A rocking lever has two arms on one shaft. This is the arm that is fitted last, onto the shaft's outer end.

- Datum: shaft axis and the shaft's end face; "out" is away from the shaft. Sizes in mm.
- Shaft: 6.5 diameter, with a hexagon socket 4.3 across flats at its mouth, 5 deep, narrowing inward by 0.6° a side; two of its corners lie on the line of the arms.
- Retaining screw: 2.5 shank on the axis; head 3.8 across, 0.6 high, its underside 1.0 out from the end face.
- The opposite arm leaves a round space of 3.5 radius about the axis, from the end face outward.
- Pressing face: centred 20.8 from the axis and 3.25 below it when level, within a strip from 2.5 out to 3.5 in.
- Load: 10 N on that face, as a pulse of a second; 36,500 presses in its life.
- White, in reach of hands, dry rooms.
- 60,000 a year.

All the torque, 10 N × 20.8 mm = 0.21 N m, must enter the shaft through the hexagon. I make the arm's hexagon 0.03 mm tight and 4.8 mm long, so it carries the load without help from the screw. With its 2.6 mm bore it sees about 16 MPa in shear.

PC-ABS, injection moulded in white, is tough enough for knocks and repeated presses.

The eye is 6.5 mm across, which leaves 0.25 mm to the other arm, and 2.2 mm thick. Outside the hexagon, the arm is weakest where it thins to that eye: 10 × 17.3 / (2.2 × 5.75² / 6) = 14 MPa. From there it tapers to 2.4 mm at the block, as the bending falls away. The block is 3.4 x 6.5 mm.

Behind, the arm is cored to 1.2 mm walls from 4.8 to 14 mm from the axis, to avoid sink marks there. The rest of the arm and the block stay solid, up to 3.5 mm thick, and can still sink a little; the gate belongs on the back of the block, so that they are packed last. A recess 1.2 mm deep sinks the screw's head below the outer face.

The model, in CadQuery:

```python
"""Eye arm, lying along +x from the shaft's axis.

Its outer face is on z = 0 and z points in, so the shaft's end face is at z = 2.2.
"""

import math
import cadquery as cq

DRAFT = 0.6  # degrees, on ribs, bosses and small mouldings
LEAD_IN = 0.3
LEVER_L, LEVER_W = 45, 5.2
HUB_D = 6.5
NECK_T = 2.4  # depth of an arm at its block
BLOCK_L, BLOCK_H = 3.4, 6.5
BLOCK_INNER_R, BLOCK_OUTER_R, LEVER_EDGE_R = 0.9, 0.5, 0.2
EYE_T = 2.2
LAP_GAP, HORN = 0.25, 2.1  # each arm clears the other's hub, and ends this far from the axis
HEAD_RECESS_D, HEAD_RECESS_DEPTH, HEAD_RECESS_R = 4.1, 1.2, 0.3
ARM_WALL, POCKET_FROM, POCKET_TO, POCKET_R = 1.2, 4.8, 14, 0.4  # the arms are cored from behind
EYE_HEX, EYE_HEX_L = 4.3, 5
HEX_FIT, HEX_SHORT, LEVER_BORE = 0.03, 0.2, 2.6  # the hexagon is tight, and carries a press's torque and bending without preload


def polar(radius, degrees, centre=(0, 0)):
    return centre[0] + radius * math.cos(math.radians(degrees)), centre[1] + radius * math.sin(math.radians(degrees))


def arm_depth(x):
    """Half the depth of an arm, x from the axis."""
    neck = LEVER_L / 2 - BLOCK_L
    return NECK_T / 2 + (HUB_D - NECK_T) / 2 * (neck - x) / neck


def arm_blank():
    """Hub, tapered arm and block, cored from behind."""
    neck = LEVER_L / 2 - BLOCK_L
    tangent = math.degrees(math.atan2(NECK_T / 2, neck) + math.acos(HUB_D / 2 / math.hypot(neck, NECK_T / 2)))
    tx, ty = polar(HUB_D / 2, tangent)

    # the arm's flanks run on to the middle of the block
    end = neck + BLOCK_L / 2
    end_y = NECK_T / 2 + (NECK_T / 2 - ty) / (neck - tx) * (end - neck)
    arm = (
        cq.Workplane("XY")
        .moveTo(tx, ty)
        .threePointArc((-HUB_D / 2, 0), (tx, -ty))
        .lineTo(end, -end_y)
        .lineTo(end, end_y)
        .close()
        .extrude(LEVER_W, taper=DRAFT)
    )
    block_outline = (
        cq.Sketch()
        .rect(BLOCK_L, BLOCK_H)
        .vertices("<X")
        .fillet(BLOCK_INNER_R)
        .reset()
        .vertices(">X")
        .fillet(BLOCK_OUTER_R)
        .reset()
    )
    block = cq.Workplane("XY", origin=(end, 0, 0)).placeSketch(block_outline).extrude(LEVER_W, taper=DRAFT)
    arm = arm.union(block).faces("|Z").edges().fillet(LEVER_EDGE_R)

    near, far = arm_depth(POCKET_FROM) - ARM_WALL, arm_depth(POCKET_TO) - ARM_WALL
    pocket_outline = (
        cq.Sketch()
        .polygon([(POCKET_FROM, -near), (POCKET_TO, -far), (POCKET_TO, far), (POCKET_FROM, near), (POCKET_FROM, -near)])
        .vertices()
        .fillet(POCKET_R)
        .reset()
    )
    pocket = (
        cq.Workplane("XY", origin=(0, 0, LEVER_W))
        .placeSketch(pocket_outline)
        .extrude(ARM_WALL - LEVER_W, taper=DRAFT)
    )
    return arm.cut(pocket)


def lap_outline():
    """What an arm gives up to the other arm's hub."""
    return cq.Sketch().circle(HUB_D / 2 + LAP_GAP).rect(2 * HORN, 2 * HUB_D).clean()


lap = cq.Workplane("XY", origin=(0, 0, EYE_T)).placeSketch(lap_outline()).extrude(LEVER_W)

hexagon = (
    cq.Workplane("XY", origin=(0, 0, EYE_T))
    .polygon(6, (EYE_HEX + HEX_FIT) / math.cos(math.radians(30)))
    .extrude(EYE_HEX_L - HEX_SHORT, taper=DRAFT)
    .faces(">Z")
    .edges()
    .chamfer(LEAD_IN)
)

head_recess = cq.Workplane("XY").circle(HEAD_RECESS_D / 2).extrude(HEAD_RECESS_DEPTH)
bore = cq.Workplane("XY").circle(LEVER_BORE / 2).extrude(EYE_T + EYE_HEX_L)

result = (
    arm_blank()
    .cut(lap)
    .union(hexagon)
    .cut(head_recess)
    .faces("<Z")
    .edges(cq.selectors.NearestToPointSelector((0, 0, 0)))
    .fillet(HEAD_RECESS_R)
    .cut(bore)
)
```
